Each eye of a shock absorber has a spherical bearing, and one of these goes in from either side to centre an M10 bolt and fill the mounting fork: four a shock, 6,000 a year.

From the bearing's mid-plane: the inner ball has a 15 mm bore and ends at 6 mm. The fork's cheek is at 12 mm. The eye's bore is 26 mm and its face is at 10 mm, with a 0.5 mm chamfer. A retaining ring in that bore, 24.2 mm inside, reaches 5.7 mm. The ball tilts 2° each way with the spacer on it, and nothing may touch. Water and grit must be kept out of the bearing; stores hold a 21.5 x 2.5 mm O-ring for that bore. The eye carries 14 kN, half on each side. The part must stay in place when the bolt is out.

It sits in road salt between a steel bolt and a bearing, so I turn it from stainless 303 bar. No other operation is needed.

The stub is 15.02 mm, a light press in the ball, so it stays put without the bolt. It stops 0.5 mm short of the mid-plane, and two opposite stubs never meet before their shoulders seat. Of its 5.5 mm, its own chamfer takes 0.4 mm and the one in the ball's bore 0.3 mm, so it bears over 4.8 mm: 7,000 / (15 x 4.8) = 97 MPa. The bolt hole is 10.2 mm.

Outside the ball the body grows to 24 mm, but only from 6.3 mm on. That 0.3 mm step keeps it off the retaining ring at 2° of tilt. A groove 22 mm in diameter and 3.1 mm wide holds the O-ring against the eye's bore with 0.5 mm of squeeze.

The end flange is 25.6 mm, slightly less than the bore, so when the ball tilts its edge dips into the chamfer and doesn't strike the eye's face.

The model, in OpenSCAD:

```openscad
// Spacer.

$fn = 96;

GLAND_DEPTH = 2;  // groove depth for 2.5 O-ring cord
BEARING_BORE = 15;
BEARING_D = 26;
BEARING_W = 12;
MOUNT_W = 24;
MOUNT_BORE = 10.2;  // takes an M10 bolt
FLANGE_D = 25.6;
FLANGE_T = 1.8;
EYE_SEAL_Z0 = 7.1;
SPACER_LAND_D = 24;

face = BEARING_W / 2;
plug = BEARING_BORE + 0.02;
flange = MOUNT_W / 2 - FLANGE_T;
seal = BEARING_D - 2 * GLAND_DEPTH;
plug_chamfer = 0.4;
bore_chamfer = 0.3;
flange_radius = 1.5;

rotate_extrude()
    polygon([
        [MOUNT_BORE / 2, 0.5],
        [plug / 2 - plug_chamfer, 0.5],
        [plug / 2, 0.5 + plug_chamfer],
        [plug / 2, face],
        [(BEARING_BORE + 3) / 2, face],
        [SPACER_LAND_D / 2, face + 0.3],
        // O-ring groove, up to the flange
        [SPACER_LAND_D / 2, EYE_SEAL_Z0],
        [seal / 2, EYE_SEAL_Z0],
        [seal / 2, flange],
        // flange
        [FLANGE_D / 2, flange],
        for (a = [0 : 360 / $fn : 90])
            [FLANGE_D / 2 - flange_radius + flange_radius * cos(a),
             MOUNT_W / 2 - flange_radius + flange_radius * sin(a)],
        [MOUNT_BORE / 2 + bore_chamfer, MOUNT_W / 2],
        [MOUNT_BORE / 2, MOUNT_W / 2 - bore_chamfer]
    ]);
```
